The main battery switch of a combat robot has to stand upright above the tray's floor, where a helper can reach its key. This part holds it.

- The switch is 66 mm across at its widest; its round back, which bears on this part, is 38 mm across. An M6 stud stands at its centre, with an M5 stud 25 mm above and another 25 mm below. All pass through to nuts behind.
- The switch's centre is to be 78 mm above the floor.
- The floor is 6 mm polycarbonate with two 5.5 mm holes, 44 mm apart, on a line parallel to the switch's back. Its underside can be reached, and M5 x 20 screws come up through the holes, each with a 1 mm washer under its head.
- A hand pushes on the switch with up to 50 N.
- The switch carries up to 300 A at 12 V, and bare cable ends may touch this part during work.

One is needed a year.

The part should insulate, so I mill it from 12 mm polyethylene plate, with no bracket or separate foot. It is 72 mm wide, 3 mm more than the switch on each side. The top is rounded about the switch's centre.

One 6.6 mm hole takes the centre stud. Two of 5.5 mm take the outer studs, which keep the switch from turning with its key.

The plate stands on its lower edge. Two M5 threads, 16 mm deep, run up into it from the floor's holes. They are long because polyethylene is soft, and the 12 mm thickness leaves 3.5 mm on each side of them.

A push of 50 N at 78 mm gives 3.9 N m at the foot. The screws stand 6 mm from the edge it tips over, so each pulls with 3.9 / 0.006 / 2 = 325 N. Over the 13 mm of M5 thread that the screws fill, that is about 1.6 MPa in shear, low for this plastic.

CAD program (FreeCAD, mm):

```python
"""Switch post. z = 0 is the face that the switch sits on, y is up.

The origin is the switch's centre, so the floor lies at y = -78. RAIL_Z (the floor's underside), FLOOR_Z (its top) and SWITCH_Z are heights above the ground.
"""

import FreeCAD as App
import Part
from FreeCAD import Vector

PITCH = {3: 0.5, 4: 0.7, 5: 0.8, 6: 1.0, 8: 1.25}
CLEAR = {3: 3.4, 4: 4.5, 5: 5.5, 6: 6.6, 8: 9, 14: 14.2}
RAIL_Z = 176
FLOOR_T = 6
FLOOR_Z = RAIL_Z + FLOOR_T
HOUSING_THREAD = 16
POST_W = 72
POST_T = 12
SWITCH_Z = 260
SWITCH_STUDS = 50
POST_FEET = 44


def blind_thread(d, depth, origin, direction):
    """A tapped hole from origin along direction; its core hole runs three pitches deeper."""
    thread = Part.makeCylinder(d / 2, depth, origin, direction)
    core = Part.makeCylinder(round(d - PITCH[d], 1) / 2, depth + 3 * PITCH[d], origin, direction)
    return thread.fuse(core)


def post_outline():
    r = POST_W / 2
    bottom = FLOOR_Z - SWITCH_Z
    arc = Part.Arc(Vector(r, 0, 0), Vector(0, r, 0), Vector(-r, 0, 0)).toShape()
    sides = Part.makePolygon([Vector(-r, 0, 0), Vector(-r, bottom, 0), Vector(r, bottom, 0), Vector(r, 0, 0)])
    return Part.Face(Part.Wire([arc] + sides.Edges))


post = post_outline().extrude(Vector(0, 0, -POST_T))
post = post.cut(Part.makeCylinder(CLEAR[6] / 2, POST_T + 2, Vector(0, 0, -POST_T - 1)))
for i in (-1, 1):
    post = post.cut(Part.makeCylinder(CLEAR[5] / 2, POST_T + 2, Vector(0, i * SWITCH_STUDS / 2, -POST_T - 1)))
for i in (-1, 1):
    foot = Vector(i * POST_FEET / 2, FLOOR_Z - SWITCH_Z, -POST_T / 2)
    post = post.cut(blind_thread(5, HOUSING_THREAD, foot, Vector(0, 1, 0)))

result = post.removeSplitter()
Part.show(result)
```
